Needed: the bonnet of a toy desert racer, 100,000 a year. It covers the nose between the bars of a tubular cage and carries printed graphics.

Measure from the rear screw hole, on the deck's top face; x forward, z up.
- The deck is 1.5 thick, with 2.3 mm holes at x 0 and 16 on the centreline. 2 mm tapping screws, 6 long, come up from below.
- A cage bar, 2.3 thick, runs down each side through (−9.5, ±29.2, 4), (13, ±24.7, 7.5), (22.5, ±18.6, 5.6) and (33, ±10, 2.3).
- The windscreen's feet end at x −8.
- A wall on the deck, inside the bars, rises to z 5.4 and must be covered up to x 26; its front may show. Its rear run crosses the deck from x −4.5 to −2 at the foot and is 44 wide.
- Fingers press on the top when the car is picked up. No screw may show from above.

The cage's plan decides the outline. I taper the skin from 53.2 mm wide at the back to 27 mm at the nose, and run it from x −7.4 to 26.3. Beside the bars it leaves about 1 mm; toward the nose it passes over them. The crown rises from 7.2 to 11.2 mm above the deck and falls again to 8.6. The crowned section is stiffer under a finger than a flat sheet and still takes print.

The skin is 1.3 mm thick, injection moulded in ABS. Two posts, about 4 mm across at the foot, stand on the deck at the screw holes. A fully round rear post would reach x −2 at the foot and touch the wall's rear run, with no gap. So the rear post has a flat down its back, at x −1.8 at the foot and drafted like the post; that gives 0.2 mm of room and leaves about 1 mm of plastic behind the pilot. The screws enter them from below, with 4.5 mm of thread, so the top stays clean. The pilots stop 1.5 mm under the crown. Skin and posts all draw upward, so the mould needs no slides.

The part in build123d (millimetres):

```python
"""Bonnet. The origin is the car's: the rear screw hole, on the deck's top face, is at (32, 0, 77)."""

import math
from build123d import *

DRAFT = 1
WALL = 1.5
PILOT = 1.6
BOSS = 4.2
DECK_Z = 75.5
BONNET_ROWS = [(24.6, 26.6, 82.7, 84.2), (35, 24.6, 84.7, 86.6), (45, 22.6, 86.7, 88.2), (50, 21, 86.6, 88.1),
               (54.5, 18.2, 85.7, 87.2), (58.3, 13.5, 84.4, 85.6)]  # x, half width, edge, crown
BONNET_SCREWS, SKIN_T = (32, 48), 1.2
POST_BACK = 1.8  # from the rear screw back to the flat on its post, at the foot


def rod(a, b, d, end_d=None):
    way = Vector(b) - Vector(a)
    plane = Plane(a, z_dir=way)
    return Solid.make_cone(d / 2, end_d / 2, way.length, plane) if end_d else Solid.make_cylinder(d / 2, way.length, plane)


def post(x, y, z0, z1, d, draft=DRAFT):
    """A boss or cored hole of diameter d at z0, narrowing toward z1."""
    return rod((x, y, z0), (x, y, z1), d, d - 2 * abs(z1 - z0) * math.tan(math.radians(draft)) if draft else None)


def pilot(mouth, end):
    """A cored hole for a tapping screw."""
    return rod(mouth, end, PILOT + 0.08, PILOT + 0.08 - (Vector(end) - Vector(mouth)).length / 45)


def bonnet_section(x, half, edge, crown):
    arch = lambda drop: [(x, half * k, edge + (crown - edge) * (1 - abs(k) ** 2.6) - drop) for k in (-1, -0.8, -0.45, 0, 0.45, 0.8, 1)]
    top, under = arch(0), arch(SKIN_T + 0.1)
    steps = [float(k) for k in range(7)]
    return Wire([Edge.make_spline(top, parameters=steps), Edge.make_line(top[-1], under[-1]),
                 Edge.make_spline(under[::-1], parameters=steps), Edge.make_line(under[0], top[0])])


def bonnet_crown(x):
    a, b = next(pair for pair in zip(BONNET_ROWS, BONNET_ROWS[1:]) if x <= pair[1][0])
    return a[3] + (b[3] - a[3]) * (x - a[0]) / (b[0] - a[0])


with BuildPart() as bonnet:
    add(Solid.make_loft([bonnet_section(*row) for row in BONNET_ROWS]))
    for x in BONNET_SCREWS:
        boss = post(x, 0, bonnet_crown(x) - 0.7, DECK_Z + WALL, BOSS + 0.1)
        if x == BONNET_SCREWS[0]:  # the flat clears the wall's rear run
            boss = boss.split(Plane((x - POST_BACK, 0, DECK_Z + WALL), z_dir=(1, 0, math.tan(math.radians(DRAFT)))), Keep.TOP)
        add(boss)
        add(pilot((x, 0, DECK_Z + WALL), (x, 0, bonnet_crown(x) - 1.5)), mode=Mode.SUBTRACT)

result = bonnet.part
```
